- Fixed axle for one roller of a mecanum wheel; 24,000 a year.
- It spans 37.8 mm between two lugs of glass-filled nylon.
- Both lugs have 2 mm seats in line, countersunk to 2.6 mm. One is open right through, about 9.4 mm long. The other is blind: 5.85 mm of full width, then a 118° drill point.
- It is pushed in through the open seat, passes the roller and must find the second seat unseen. It may not work loose or turn.
- The roller's bore is 2.2 mm and bears over its middle 12 mm.
- Up to 20 N across it, indoors, without oil.

A smooth, rustproof wire does most of this job, so I cut the pin from 304 wire of 1.95 mm. One blow points one end and upsets the other, and a knurl is rolled on.

The point narrows to 1.15 mm over 1.2 mm. With the 2.6 mm countersink, it finds its seat from 0.7 mm aside. It then stops in the drill's cone, 6.1 mm deep. At 50 mm long, the pin has its other end just as deep in the open seat: 37.8 + 2 × 6.1.

There the last 5 mm are upset to 2.02 mm and the knurl raises them to 2.2 mm. That bites into the open lug's 2 mm seat, and ends 1.1 mm short of its inner face, clear of the roller.

With free ends, 20 N over 12 mm gives 10 × (18.9 − 3) = 159 N mm. The section modulus is 0.73 mm³, so the stress is about 220 MPa. Soft 304 would be at its limit, so the wire must be hard drawn.

CAD program (build123d, mm):

```python
"""Roller pin. Its knurled end bites into the open seat as its point stops in the blind one."""

from build123d import *

PIN_D = 1.95
PIN_L = 50
KNURL_D = 2.02
KNURL_L = 5
PIN_POINT = (0.4, 1.2)


def outline(corners):
    """A face through corners (u, v) or (u, v, radius)."""
    with BuildSketch(mode=Mode.PRIVATE) as face:
        Polygon(*[c[:2] for c in corners], align=None)
        for u, v, radius in (c for c in corners if len(c) == 3):
            fillet(face.vertices().sort_by_distance((u, v, 0))[0], radius)
    return face.sketch


def turned(profile):
    """A solid of revolution about z through (r, z)."""
    with BuildPart(mode=Mode.PRIVATE) as body:
        with BuildSketch(Plane.XZ):
            add(outline(profile))
        revolve(axis=Axis.Z)
    return body.part


def pin_profile():
    r, end, head = PIN_D / 2, PIN_L / 2, KNURL_D / 2
    return [(0, -end), (r - PIN_POINT[0], -end), (r, PIN_POINT[1] - end), (r, end - KNURL_L - 0.2), (head, end - KNURL_L), (head, end - 0.2), (head - 0.2, end), (0, end)]


with BuildPart() as pin:
    add(turned(pin_profile()))

result = pin.part
```
